When the rover grounds on a stone or a kerb, it has to slide off on runners under its battery trough. Design the runner; four stand side by side, 80 mm apart, so 240 are needed a year.

Heights are from the ground, y from the middle of the wheelbase, front negative.

- The trough's underside is level at z = 165 between y = ±170 and rises to z = 193 at y = ±276. It is 1.5 mm mild steel.
- A 3 mm plate covers the front ramp, from about y = -173 forward.
- Inside the trough, 30 mm square tubes cross at y = ±150; they are the strong points.
- Each runner takes up to 2480 N, half the laden weight, anywhere along it, for a stone may lie under one runner alone.
- It must slide both ways without catching.
- Ground clearance of at least 130 mm must remain.

A strip on edge gives the most stiffness for its weight, and a laser cuts its whole profile from 8 mm plate with no bending. I take S355 because it must bear both wear and bending.

Its foot lies at z = 135, so it is 30 mm deep under the level floor. There the worst load is midway between the tubes: 2480 x 300 / 4 = 186 N m. A strip 15 mm deep from 4 mm plate has a section of 4 x 15² / 6 = 150 mm³ and would see 1240 MPa, three and a half times the 355; even with an 80 mm width of the sheet above helping, about 625 MPa would remain. This one has 8 x 30² / 6 = 1200 mm³ and sees 155 MPa, and 135 mm of ground clearance remain. On the slopes it is shallower and leans on the sheet, so a hard blow there will dent it. The single stone sets its thickness and the shape of its rear end. With a straight edge up to that end it would be 6 mm high at y = 250, and between the tube and the trough's end wall at y = 276 it would bear 2480 x 100 x 26 / 126 = 51 N m. From 4 mm plate that would be about 790 MPa with 80 mm of the sheet helping, and from 8 mm still about 420. So it is 8 mm thick, and its lower edge stays low as far as y = 258, where it is 10 mm high. The rear end then holds as a free arm from the tube, even without the sheet: a stone at its tip strains it most at y = 219, with 2480 x 49 = 122 N m on 8 x 17² / 6 = 385 mm³, or about 315 MPa. In front 80 mm of the 3 mm plate helps, and it stays below 300 MPa; the most is about 294, near y = -256.

The foot is 320 long, so it reaches under both tubes. Beyond it the lower edge climbs at about 25 degrees in front and 24 behind, to blunt ends 2 mm high. The last 10 mm behind climb at about 47 degrees, for an upright end 8 mm high would catch on a stone in reverse. The upper edge follows the trough and steps down for the 3 mm plate in front, so it can be welded along its length.

The part in build123d (millimetres):

```python
"""Belly runner. Drawn as (y, z). It stands on edge under the belly plate and the well, and across both well tubes."""

from build123d import *

SKIN_T = 3
TUBE = 30
FRAME_X = 153
WALL_IN = FRAME_X + TUBE / 2
WELL_Y = 276
WELL_Z = 165
WELL_FLAT, WELL_KNEE = 170, 193  # half the level floor; the height at which both ramps begin
RUNNER_Z = 135
RUNNER_T = 8  # a single stone near either end would bend a thinner one
RUNNER_TIP = 2
RUNNER_KNEE = (258, 178)  # keeps the rear end deep, for no belly plate helps it there


def facet(a, b, c):
    """The plane through three corners of the hull, facing outward."""
    a, b, c = Vector(a), Vector(b), Vector(c)
    normal = (b - a).cross(c - a)
    return Plane(a, b - a, normal if normal.dot(a - Vector(0, 0, 350)) > 0 else -normal)


def spot(plane, x=None, y=None, z=None):
    """The point of a plane that has two given coordinates."""
    known = Vector(x or 0, y or 0, z or 0)
    free = Vector(x is None, y is None, z is None)
    return known + free * ((plane.origin - known).dot(plane.z_dir) / free.dot(plane.z_dir))


RAMP = facet((0, -WELL_FLAT, WELL_Z), (1, -WELL_FLAT, WELL_Z), (0, -WELL_Y, WELL_KNEE))
RAMP_ENDS = [spot(RAMP, WALL_IN, y) for y in (2 - WELL_Y, -WELL_FLAT - 2)]

nose, heel = spot(RAMP.offset(SKIN_T), 0, 4 - WELL_Y), RAMP_ENDS[1] + RAMP.z_dir * SKIN_T
tail, foot = spot(RAMP, 0, 8 - WELL_Y), WELL_FLAT - 10
with BuildPart() as runner:
    with BuildSketch():
        Polygon((nose.Y, nose.Z), (nose.Y, nose.Z - RUNNER_TIP), (-foot, RUNNER_Z), (foot, RUNNER_Z), RUNNER_KNEE, (-tail.Y, tail.Z - RUNNER_TIP), (-tail.Y, tail.Z),
                (WELL_FLAT, WELL_Z), (-foot, WELL_Z), (heel.Y + 4, heel.Z), (heel.Y, heel.Z), align=None)
    extrude(amount=RUNNER_T / 2, both=True)

result = runner.part
```
